- Rear shell of a handle on a child's ride-on toy. A front shell meets it in the upright plane through the handle's axis.
- Datum: the toy's centre plane, measured outward along that axis.
- A steel tube, 16 mm in diameter, runs inside and ends at 104 mm. The toy's neck has a flat face at 38 mm.
- The front shell has two bosses, 5.8 mm in diameter, at 52 and 76 mm. They pass through the tube and end 8.3 mm behind the axis, each with a 2.3 mm pilot hole.
- A small child's hand holds it and must not slide off the end.
- A 90 N pull must not tear the shell off.
- 60,000 a year, two to a toy.

For a small hand the handle is 28 mm in diameter, with 62 mm free between a low flange at the neck and a knob at the end. The knob is 42 mm wide and stops the hand. Three rings, 1.1 mm high, add grip in front of it.

The shell is moulded in PP with 2.5 mm walls. Two inner ribs with half-round seats, at 64 and 98 mm, rest on the tube. A third wall closes the bore just past the tube's end.

Two 2.9 x 13 mm screws enter from behind into the front shell's bosses. Their heads sink into wells and bear on 2 mm floors, which leaves 11 mm of each screw in its boss. A 90 N pull on the shell is not shared evenly. In the middle of the free length, at 76 mm, it falls wholly on the outer screw. At the knob's widest edge, at 114 mm, the shell levers on its inner end at 38 mm, and the outer screw can take 90 x 76 / 38 = 180 N. That is about 5 N/mm² of shear in the floor round its 5.5 mm head and 2 N/mm² in the boss's thread. PP bears over 10 N/mm², so the shell stays on. One shape serves both handles, because it is the same above and below the axis.

The part in CadQuery (millimetres):

```python
"""Grip rear. x runs outward from the toy's centre plane and z rearward from the seam: the shell lies on its open side."""

import math
import cadquery as cq

WALL = 2.5
DRAFT, EDGE, PLAY = 2.5, 1.2, 0.3
SMALL_BOSS, SMALL_WELL, SMALL_FLOOR, SMALL_CLEAR = 5.8, 6.4, 2.0, 3.3
GRIP_ROOT = 38
GRIP_D = 28
TUBE_D = 16
TUBE_HALF = 104
GRIP_RINGS, GRIP_SCREWS = (88, 94, 100), (52, 76)
GRIP_SEAT = TUBE_D / 2 + PLAY  # where the halves meet at the screws
KNOB_RIM = ((107, 13, 2), (114, 21, 2), (148, 13, 2))
KNOB_REAR = ((107, 9, 11), (115, 14, 22), (147, 8, 13))
FLOOR, FAR = -7, 1500


def tan(angle):
    return math.tan(math.radians(angle))


def both(points):
    """Corners on one side of the plane y = 0, and their twins."""
    return tuple(dict.fromkeys([*points, *((x, -y, z) for x, y, z in points)]))


def pairs(items):
    return [(a, b) for i, a in enumerate(items) for b in items[i + 1:]]


def dot(a, b):
    return a[0] * b[0] + a[1] * b[1] + a[2] * b[2]


def minus(a, b):
    return a[0] - b[0], a[1] - b[1], a[2] - b[2]


def cross(a, b):
    return a[1] * b[2] - a[2] * b[1], a[2] * b[0] - a[0] * b[2], a[0] * b[1] - a[1] * b[0]


def unit(a):
    length = math.sqrt(dot(a, a))
    return a[0] / length, a[1] / length, a[2] / length


def solid_of(loops):
    faces = [cq.Face.makeFromWires(cq.Wire.makePolygon([cq.Vector(*p) for p in loop], close=True)) for loop in loops]
    return cq.Solid.makeSolid(cq.Shell.makeShell(faces))


def trimmed(planes):
    """The face that is left of each plane (normal, distance) when all the others have trimmed it."""
    loops = {}
    for n, d in planes:
        u = unit(cross(n, (1, 0, 0) if abs(n[0]) < 0.8 else (0, 1, 0)))
        v = cross(n, u)
        loop = [tuple(n[k] * d + 2 * FAR * (a * u[k] + b * v[k]) for k in range(3)) for a, b in ((1, 1), (-1, 1), (-1, -1), (1, -1))]
        for m, e in planes:
            if (m, e) != (n, d):
                kept = []
                for p, q in zip(loop, loop[1:] + loop[:1]):
                    s, t = dot(m, p) - e, dot(m, q) - e
                    kept += [p] * (s <= 0)
                    if s * t < 0:
                        kept.append(tuple(a + (b - a) * s / (s - t) for a, b in zip(p, q)))
                loop = kept
        loop = [p for p, q in zip(loop, loop[1:] + loop[:1]) if math.dist(p, q) > 1e-7]
        if len(loop) > 2:
            loops[n, d] = loop
    return loops


def facet_planes(corners, draft):
    """The facets that span the corners, and drafted sides that fall from their outline."""
    normals = []
    for i, a in enumerate(corners):
        for b, c in pairs(corners[i + 1:]):
            n = cross(minus(b, a), minus(c, a))
            if abs(n[2]) > 1e-6:
                size = math.sqrt(dot(n, n))
                n = unit(n if n[2] > 0 else (-n[0], -n[1], -n[2]))
                if n[2] > 1.5 * tan(draft) and all(dot(n, minus(p, a)) < 1e-6 for p in corners):
                    normals.append((-size, n))
    normals = [n for _, n in sorted(normals)]
    for a, b in pairs(corners):
        for way in (1, -1) * (a[:2] != b[:2]):
            out = unit((way * (b[1] - a[1]), way * (a[0] - b[0]), 0))
            if all(dot(out, minus(p, a)) < 1e-6 for p in corners):
                normals.append(unit((out[0], out[1], tan(draft))))
    kept = []
    for n in normals:
        if all(dot(n, m) < math.cos(math.radians(4)) for m in kept):
            kept.append(n)
    return [(n, max(dot(n, p) for p in corners)) for n in kept]


def facets(corners, wall=0, edge=EDGE, draft=DRAFT, floor=FLOOR):
    """A faceted block: flat facets over its corners, drafted sides down to the floor, and its outer edges broken."""
    planes = [(n, d - wall) for n, d in facet_planes(corners, draft)]
    base = [((0, 0, -1), -floor)]
    if edge and wall <= 0:
        loops = trimmed(planes + base)
        for a, b in pairs([p for p in planes if p in loops]):
            shared = [p for p in loops[a] if abs(dot(b[0], p) - b[1]) < 1e-6]
            if len(shared) == 2 and math.dist(*shared) > 4 * edge and dot(a[0], b[0]) < math.cos(math.radians(24)):
                n = unit(tuple(u + v for u, v in zip(a[0], b[0])))
                planes.append((n, dot(n, shared[0]) - edge * math.sqrt(1 - dot(n, a[0]) ** 2)))
    return solid_of(trimmed(planes + base).values())


def post(x, d, z0, z1, draft=0):
    """A round boss or hole, d across at z0; with draft it narrows toward z1."""
    length = z1 - z0
    if draft:
        return cq.Solid.makeCone(d / 2, d / 2 - length * tan(draft), length, cq.Vector(x, 0, z0), cq.Vector(0, 0, 1))
    return cq.Solid.makeCylinder(d / 2, length, cq.Vector(x, 0, z0), cq.Vector(0, 0, 1))


def rib(x, z0=FLOOR, z1=95, thick=2.2):
    """A rib across the grip whose free edge is at z0."""
    low = thick / 2 - 0.2
    high = low + (z1 - z0) * tan(0.55)
    return (
        cq.Workplane("XZ")
        .polyline([(x - low, z0), (x + low, z0), (x + high, z1), (x - high, z1)])
        .close()
        .extrude(20, both=True)
    )


def grip_shape(wall):
    r, start = GRIP_D / 2 - wall, GRIP_ROOT + 0.1
    rings = [(x + dx, r + dr) for x in GRIP_RINGS for dx, dr in ((-2.2, 0), (-1.2, 1.1), (1.2, 1.1), (2.2, 0)) if not wall]
    profile = [(start - 2, 0), (start - 2, r + 1.5), (start + 5, r + 1.5), (start + 7, r), *rings, (113, r), (113, 0)]
    root = (
        cq.Workplane("XZ")
        .polyline([(0, -20), (start + wall - 20 * tan(1), -20), (start + wall + 20 * tan(1), 20), (0, 20)])
        .close()
        .extrude(30, both=True)
    )
    return (
        cq.Workplane("XZ")
        .polyline([(x, -y) for x, y in profile])
        .close()
        .revolve(360, (0, 0, 0), (1, 0, 0))
        .cut(root)
        .union(cq.Workplane(obj=facets(both(KNOB_RIM + KNOB_REAR), wall)))
    )


room = grip_shape(WALL)
for x in (64, 98, TUBE_HALF + 1.8):  # two seats for the tube, and a wall that caps its end
    room = room.cut(rib(x))
for x in GRIP_SCREWS:
    room = room.cut(cq.Workplane(obj=post(x, SMALL_WELL + 3.4, 7, 20, -0.6)))

# the tube's bed stands a hair proud of the seam
tube = (
    cq.Workplane(cq.Plane(origin=(30, 0, 0.02), xDir=(0, 0, -1), normal=(1, 0, 0)))
    .circle((TUBE_D + 0.1) / 2)
    .extrude(TUBE_HALF + 0.5 - 30)
)
room = room.union(tube)
for x in GRIP_SCREWS:
    room = room.union(cq.Workplane(obj=post(x, SMALL_BOSS + PLAY, 5, GRIP_SEAT)))

below = cq.Workplane("XY").box(400, 100, 50).translate((0, 0, -25))
piece = grip_shape(0).cut(below).cut(room)
for x in GRIP_SCREWS:
    piece = piece.cut(cq.Workplane(obj=post(x, SMALL_WELL, GRIP_SEAT + SMALL_FLOOR, 20, -0.6)))
    piece = piece.cut(cq.Workplane(obj=post(x, SMALL_CLEAR, GRIP_SEAT - 0.5, 12)))

result = piece
```
